Turning a dial by 270° must raise a mower's cutter carrier by 30 mm, with seven settings 5 mm apart. The carrier weighs 1.1 kg and rests on this part through a 4.2 mm wide finger with a rounded underside. The finger reaches to 15 mm from the upright axis; its underside moves between 7 and 37 mm above the datum, the mouth of a 20.3 mm lower bearing bore. A 6 mm ball on the far side, at 16.5 mm radius, presses up with 16 N. The upper bearing is a 16.5 mm bore from 82 to 89 mm, with its flat lower face at 81.3 mm; a 16 × 2 mm O-ring runs on the shaft just above it. The dial has a 13 mm hexagon socket from 95 to 105 mm and is held by a 4.2 mm thread-forming screw. A bellows leaves 24 mm radius beside the finger, and a cable fence 23 mm on the far side, up to 20 mm above the datum. Hands may force 5 N m against either end of travel. 15,000 a year.

One moulding combines shaft, ramp, detent and end stops. Acetal slides well on the finger and in plain bearings without grease.

The ramp is a wall of 21 mm outer radius that climbs 40 mm per turn, so 270° gives 30 mm. At 18° it could creep down under the carrier. Seven conical notches under the flange, 45° apart, therefore catch the ball. They hold about 16 N × 16.5 mm = 0.26 N m against the 0.07 N m from the weight.

A tall lug fills the gap between the ramp's ends and meets the finger both ways. Forced with 5 N m, the 13 mm hexagon sees about 12 MPa in shear.

A shoulder under the upper bearing leaves 0.6 mm of end play. The shaft is hollow from below, so its walls stay near 3 mm up to the hexagon and cool evenly in the injection mould. The top keeps a pilot hole for the dial's screw.

The part in CadQuery (millimetres):

```python
"""Height cam. A helical ramp on the dial's shaft. The carrier's finger lies along +x; turning anticlockwise lets it down. The datum, the mouth of the lower bearing, is at z = 119 (CAM_Z)."""

import math
import cadquery as cq

THIN_COVE = 1.5
ROOT_COVE = 1
LIFT = 30
DIAL_TURN = 270
PILOT = {2.9: 2.3, 3.5: 2.8, 4.2: 3.35}
PLINTH_Z = 213
FINGER_Z = 156
CAM_Z, CAM_R, CAM_TOP, CAM_HEX, DETENT_R, SETTINGS = 119, 21, 224, 13, 16.5, 7
CAM_SHOULDER = 199.7
DIAL_BASE = PLINTH_Z + 0.6


def slope(degrees):
    return math.tan(math.radians(degrees))


def polar(radius, degrees):
    return radius * math.cos(math.radians(degrees)), radius * math.sin(math.radians(degrees))


def turned(profile):
    """A profile (radius, z, corner radius) revolved about the z axis."""
    points = [corner[:2] for corner in profile]
    sketch = cq.Sketch().polygon(points + points[:1])
    for x, z, *bend in profile:
        if bend:
            sketch = sketch.reset().vertices(cq.selectors.NearestToPointSelector((x, z, 0))).fillet(bend[0])
    return cq.Workplane("XZ").placeSketch(sketch.reset()).revolve(360, (0, 0, 0), (0, 1, 0))


def across_corners(across_flats):
    return across_flats * 2 / math.sqrt(3)


lead, past = LIFT * 360 / DIAL_TURN, 10
inner = CAM_R - 2.8
lean = math.atan(lead / (2 * math.pi * inner))
top = FINGER_Z + 2.1 - 2.1 / math.cos(lean)  # the ramp under the finger's middle

start = top - lead * (DIAL_TURN + past) / 360
helix = cq.Wire.makeHelix(lead, lead * (DIAL_TURN + 2 * past) / 360, CAM_R - 2, cq.Vector(0, 0, start))
ramp = (
    cq.Workplane("XZ")
    .polyline([(inner - 1, start - 36), (CAM_R + 1, start - 36), (CAM_R + 1, start), (inner - 1, start)])
    .close()
    .sweep(helix, isFrenet=True, transition="transformed")
    .rotate((0, 0, 0), (0, 0, 1), -DIAL_TURN - past)
)

# the lug that ends the travel both ways
edge = math.degrees(math.asin(2.25 / inner))
lug_height = FINGER_Z + 8 - CAM_Z
lug = (
    cq.Workplane("XY", origin=(0, 0, CAM_Z))
    .polyline([
        polar(inner - 4, edge),
        polar(CAM_R + 6, edge),
        polar(CAM_R + 6, 45),
        polar(CAM_R + 6, 360 - DIAL_TURN - edge),
        polar(inner - 4, 360 - DIAL_TURN - edge),
    ])
    .close()
    .offset2D(0.1, "intersection")
    .extrude(lug_height, taper=math.degrees(math.atan(0.45 / lug_height)))
)
ring = turned([(inner - 0.3, CAM_Z + 1), (CAM_R + 0.7, CAM_Z + 1), (CAM_R + 0.7, FINGER_Z + 9), (inner + 0.2, FINGER_Z + 9)])

shaft = turned([
    (0, CAM_Z - 10), (9.5, CAM_Z - 10), (9.9, CAM_Z - 9.4), (10, CAM_Z, ROOT_COVE),
    (CAM_R + 1, CAM_Z), (CAM_R + 1, CAM_Z + 2.8), (10.2, CAM_Z + 2.8, THIN_COVE),
    (9.4, CAM_SHOULDER), (8.1, CAM_SHOULDER), (7.98, DIAL_BASE - 0.2), (7.6, DIAL_BASE + 0.4), (0, DIAL_BASE + 0.4),
])


def at_ramp_foot(e):
    """Whether an edge lies where the ramp's inner wall meets the flange."""
    p = e.positionAt(0.5)
    return abs(p.z - CAM_Z - 2.8) < 0.01 and inner - 1 < math.hypot(p.x, p.y) < inner


cam = ramp.union(lug).intersect(ring).union(shaft)
cam = cam.edges().filter(at_ramp_foot).fillet(THIN_COVE)
cam = cam.cut(turned([(CAM_R + 0.3, CAM_Z), (CAM_R + 2, CAM_Z), (CAM_R + 2, FINGER_Z + 9), (CAM_R - 0.2, FINGER_Z + 9)]))

hexagon = (
    cq.Workplane("XY", origin=(0, 0, DIAL_BASE + 0.4))
    .polygon(6, across_corners(CAM_HEX + 0.1))
    .workplane(offset=CAM_TOP - 0.6 - (DIAL_BASE + 0.4))
    .polygon(6, across_corners(CAM_HEX - 0.08))
    .workplane(offset=0.6)
    .polygon(6, across_corners(CAM_HEX - 1))
    .loft(ruled=True)
)
cam = cam.union(hexagon)

cam = cam.cut(turned([
    (0, CAM_Z - 10), (7.3, CAM_Z - 10), (6.5, CAM_SHOULDER - 5, 2), (5.2, CAM_SHOULDER - 2.5, 2),
    (5.05, CAM_TOP - 13.2, ROOT_COVE), (0, CAM_TOP - 13.2),
]))

pilot = cq.Solid.makeCone(PILOT[4.2] / 2, PILOT[4.2] / 2 - 11.2 * slope(0.5), 11.2, cq.Vector(0, 0, CAM_TOP), cq.Vector(0, 0, -1))
cam = cam.cut(cq.Workplane(obj=pilot))

detent = cq.Solid.makeCone(4.6 / 2, 4.6 / 2 - 1.4 * slope(45), 1.4)
detents = (
    cq.Workplane("XY", origin=(0, 0, CAM_Z))
    .pushPoints([polar(DETENT_R, 180 - k * DIAL_TURN / (SETTINGS - 1)) for k in range(SETTINGS)])
    .eachpoint(lambda loc: detent.moved(loc), True)
)
cam = cam.cut(detents)

result = cam
```
